This plate is the floor of a quadcopter's body, on top of its four arms. From the centre, x sideways, y aft, in mm:

- M4 arm bolts from below at (±36.8, ±36.8); M3 electronics bolts from below at (±15.25, ±15.25); M3 transmitter screws from above at (±10, 78 and 98). All need a thread here.
- Posts on M3 screws from below at (±24, ±167), (±24, ±64) and (±56, ±60.5).
- Two upright camera plates, 2 mm thick, with 10 mm tabs at (±11, -154.5).
- To be tied down: capacitors of 12.5 mm at (±22, -88), and battery lead sleeves 13 mm wide at (±13.5, 128), which may be pulled with 50 N.
- 20 mm straps at y = -40, 0 and 40.
- Cooling air at the centre.

Propellers of 165 mm radius turn about (±210, ±210). Each arm lifts 50 N. Dry weather, 1,000 a year.

Nearly everything bolts or ties to this plate, so it is mostly a pattern of holes. I drill and rout it from 4 mm phenolic laminate.

The laminate won't hold fine threads, so steel nuts are pressed in: 4.2 mm holes for M3 and 6.4 mm for M4. The posts get 3.2 mm clearance holes. Lead-ins are on the underside, where most screws enter.

The outline is 344 mm long. It is 124 mm wide at the outer posts, 80 mm over the bays and 58 mm at the ends, which keeps about 21 mm from the propeller discs.

This plate has no strap slots, because no strap can pass under it: the arms, 30 mm wide, would close all but 7 mm of 24 mm slots at (±56.5, ±40), and their roots meet across the way at y = 0. The straps go round the top plate, which stands on the posts. I ask its designer for 24 × 3.5 mm slots at x = ±56.5 and 24 × 5 mm slots at x = 0, at y = -40, 0 and 40. The camera tabs get 0.1 mm of play, in slots with relieved corners so that the tabs bear on flat ends. Each lead sleeve has a pair of 2.5 × 6.5 mm slots beside it, so a tie takes the pull. A capacitor's tie uses a small inner slot and the long bay slot outside it. A 12 mm hole at the centre lets air in.

The model, in FreeCAD:

```python
"""Body plate. It lies underside up: most screws come from that face."""

import math
import FreeCAD as App
import Part
from FreeCAD import Vector

M3_CLEAR = 3.2
LEAD_IN = 0.3
PRESS_NUTS = {3: (5.6, 1.5, 4.2), 4: (8.7, 2, 6.4)}
BODY_T = 4
PLATE_CORNERS = [(62, 70, 5), (40, 78, 12), (40, 129, 4), (29, 140, 4), (29, 172, 5)]
END_POST, INNER_POST, DECK_POST = (24, 167), (24, 64), (56, 60.5)
BAY_SLOT_AT, BAY_SLOT_L, BAY_SLOT_W = (32, 100), 58, 4
VENT_D = 12  # under the speed controller
ARM_BOLT_R = 52
CAMERA_W = 20
CHEEK_T = 2
TAB_Y = -154.5
TAB_L = 10
TAB_PLAY = 0.1
SLOT_RELIEF = 1.7
STACK_PITCH = 30.5
VTX_Y = 88
VTX_PITCH = 20
CAN_AT = (22, -88)
TIE_SLOT_X = 14
TIE_SLOT = (2.5, 6)
PLUG_AT = (13.5, 150)
BOOT = (13, 7)
RUBBER_GRIP = 0.4
LEAD_TIE_Y = 128
LEAD_TIE_SLOT = (2.5, 6.5)
QUARTERS = [(1, 1), (-1, 1), (-1, -1), (1, -1)]


def four(x, y):
    return [(sx * x, sy * y) for sx, sy in QUARTERS]


def pair(x, y):
    return [(x, y), (-x, y)]


def polar(radius, angle):
    return radius * math.cos(math.radians(angle)), radius * math.sin(math.radians(angle))


STACK_HOLES = four(STACK_PITCH / 2, STACK_PITCH / 2)
ARM_BOLTS = four(*polar(ARM_BOLT_R, 45))
BODY_POSTS = four(*END_POST) + four(*INNER_POST)
POSTS = BODY_POSTS + four(*DECK_POST)
VTX_HOLES = four(VTX_PITCH / 2, VTX_PITCH / 2)
VTX_SCREWS = [(x, VTX_Y + y) for x, y in VTX_HOLES]
CHEEK_X = (CAMERA_W + CHEEK_T) / 2


def rounded(corners):
    """A face through corners (x, y, radius)."""
    points = [Vector(x, y, 0) for x, y, radius in corners]
    arcs = []
    for i, (x, y, radius) in enumerate(corners):
        corner = points[i]
        back = (points[i - 1] - corner).normalize()
        ahead = (points[(i + 1) % len(points)] - corner).normalize()
        half = back.getAngle(ahead) / 2
        reach = radius / math.tan(half)
        middle = corner + (back + ahead).normalize() * (radius / math.sin(half) - radius)
        arcs.append((corner + back * reach, middle, corner + ahead * reach))
    edges = []
    for i, arc in enumerate(arcs):
        edges.append(Part.Arc(*arc).toShape())
        edges.append(Part.makeLine(arc[2], arcs[(i + 1) % len(arcs)][0]))
    return Part.Face(Part.Wire(edges))


def all_round(quarter):
    """The corners of an outline that is the same left and right, fore and aft."""
    return [(sx * x, sy * y, r) for sx, sy in QUARTERS for x, y, r in quarter[::sx * sy]]


def slot(x, y, length, width):
    """A round-ended slot along y, centred on (x, y)."""
    r = width / 2
    h = length / 2 - r
    return Part.Face(Part.Wire([
        Part.makeLine(Vector(x + r, y - h, 0), Vector(x + r, y + h, 0)),
        Part.Arc(Vector(x + r, y + h, 0), Vector(x, y + h + r, 0), Vector(x - r, y + h, 0)).toShape(),
        Part.makeLine(Vector(x - r, y + h, 0), Vector(x - r, y - h, 0)),
        Part.Arc(Vector(x - r, y - h, 0), Vector(x, y - h - r, 0), Vector(x + r, y - h, 0)).toShape(),
    ]))


def tab_slot(x, y):
    """A camera plate's slot, with round reliefs at the sides of its ends."""
    w = (CHEEK_T + TAB_PLAY) / 2
    end = (TAB_L + TAB_PLAY) / 2
    r = SLOT_RELIEF / 2
    mid, neck = end - r, end - SLOT_RELIEF
    return Part.Face(Part.Wire([
        Part.makeLine(Vector(x + w, y - neck, 0), Vector(x + w, y + neck, 0)),
        Part.Arc(Vector(x + w, y + neck, 0), Vector(x + w + r, y + mid, 0), Vector(x + w, y + end, 0)).toShape(),
        Part.makeLine(Vector(x + w, y + end, 0), Vector(x - w, y + end, 0)),
        Part.Arc(Vector(x - w, y + end, 0), Vector(x - w - r, y + mid, 0), Vector(x - w, y + neck, 0)).toShape(),
        Part.makeLine(Vector(x - w, y + neck, 0), Vector(x - w, y - neck, 0)),
        Part.Arc(Vector(x - w, y - neck, 0), Vector(x - w - r, y - mid, 0), Vector(x - w, y - end, 0)).toShape(),
        Part.makeLine(Vector(x - w, y - end, 0), Vector(x + w, y - end, 0)),
        Part.Arc(Vector(x + w, y - end, 0), Vector(x + w + r, y - mid, 0), Vector(x + w, y - neck, 0)).toShape(),
    ]))


def lead_in_hole(x, y, d):
    """A through hole whose mouth is chamfered for the screw."""
    hole = Part.makeCylinder(d / 2, BODY_T - LEAD_IN, Vector(x, y, 0))
    mouth = Part.makeCone(d / 2, d / 2 + LEAD_IN, LEAD_IN, Vector(x, y, BODY_T - LEAD_IN))
    return hole.fuse(mouth)


def plate_outline():
    """What top plate and body plate share: outline, bay slots, and the camera plates' slots, dog-boned so that the tabs bear on flat ends.
    The strap slots are the top plate's alone: the arms block the way under this one."""
    outline = rounded(all_round(PLATE_CORNERS))
    slots = [slot(x, y, BAY_SLOT_L, BAY_SLOT_W) for x, y in four(*BAY_SLOT_AT)]
    slots += [tab_slot(x, y) for x, y in pair(CHEEK_X, TAB_Y)]
    return outline.cut(slots)


outline = plate_outline()
openings = [Part.Face(Part.Wire(Part.makeCircle(VENT_D / 2)))]
openings += [slot(x, y, TIE_SLOT[1], TIE_SLOT[0]) for x, y in pair(TIE_SLOT_X, CAN_AT[1])]
lead_tie_pitch = BOOT[0] - RUBBER_GRIP + LEAD_TIE_SLOT[0]
for x, y in pair(PLUG_AT[0], LEAD_TIE_Y):
    for side in (-1, 1):
        openings.append(slot(x + side * lead_tie_pitch / 2, y, LEAD_TIE_SLOT[1], LEAD_TIE_SLOT[0]))
plate = outline.cut(openings).extrude(Vector(0, 0, BODY_T))

holes = [lead_in_hole(x, y, M3_CLEAR) for x, y in POSTS]
holes += [lead_in_hole(x, y, PRESS_NUTS[3][2]) for x, y in STACK_HOLES + VTX_SCREWS]  # press nut seats
holes += [lead_in_hole(x, y, PRESS_NUTS[4][2]) for x, y in ARM_BOLTS]

result = plate.cut(holes)
Part.show(result)
```
